On the end of a robot vehicle's axle, a steel wheel and the rim behind it are pushed on over a key. They need an end piece that clamps both against the axle's shoulder and covers the keyway.

Measure from the floor of the round recess in the wheel's outer face. The recess is 36 mm across and 7 mm deep. The wheel's bore is 22 mm, and its keyway reaches 13.8 mm from the axis. The axle ends 1 mm below the recess floor and has an M8 thread 16 mm deep in its centre. Nothing should stand more than 3 mm beyond the wheel's face, since people brush past.

The torque goes through the key, so the piece only has to clamp. It gets wet and dirty, and comes off whenever a tyre is changed. Quantity: 200 a year, four to a vehicle.

It has to press on the wheel and never on the axle. The axle's end lies 1 mm lower, so a flat-bottomed disc on the recess floor puts all the screw's force into the wheel and rim.

I turn it from 6061 bar and anodise it against the wet. The diameter of 35.6 mm drops into the recess with 0.2 mm all round and covers the keyway, which ends at a radius of 13.8 mm.

A countersunk M8 screw keeps the outside smooth. Its cone takes about 4.5 mm of depth; with the disc 8 mm thick, some 3.5 mm stays under it. The cap then stands 1 mm out of the wheel, with a 1 mm chamfer on its edge. An M8 × 20 reaches 11 mm into the axle.

CAD program (CadQuery, mm):

```python
"""Wheel cap. z points outward along the axle, and the floor of the wheel's recess is at z = 92."""

import cadquery as cq

RAIL_WHEEL_END = 99
WHEEL_CAP_D = 36
WHEEL_CAP_SEAT = 92
CLEAR = {2: 2.4, 3: 3.4, 4: 4.5, 5: 5.5, 6: 6.6, 8: 9}
SUNK_HEAD = 2.24  # ISO 10642 head, in diameters


def wheel_cap_profile():
    r, top, head = WHEEL_CAP_D / 2 - 0.2, RAIL_WHEEL_END + 1, SUNK_HEAD * 4
    return [
        (CLEAR[8] / 2, WHEEL_CAP_SEAT),
        (r - 0.5, WHEEL_CAP_SEAT),
        (r, WHEEL_CAP_SEAT + 0.5),
        (r, top - 1),
        (r - 1, top),
        (head, top),
        (CLEAR[8] / 2, top - head + CLEAR[8] / 2),
    ]


cap = (
    cq.Workplane("XZ")
    .polyline(wheel_cap_profile())
    .close()
    .revolve(360, (0, 0, 0), (0, 1, 0))
)

result = cap
```
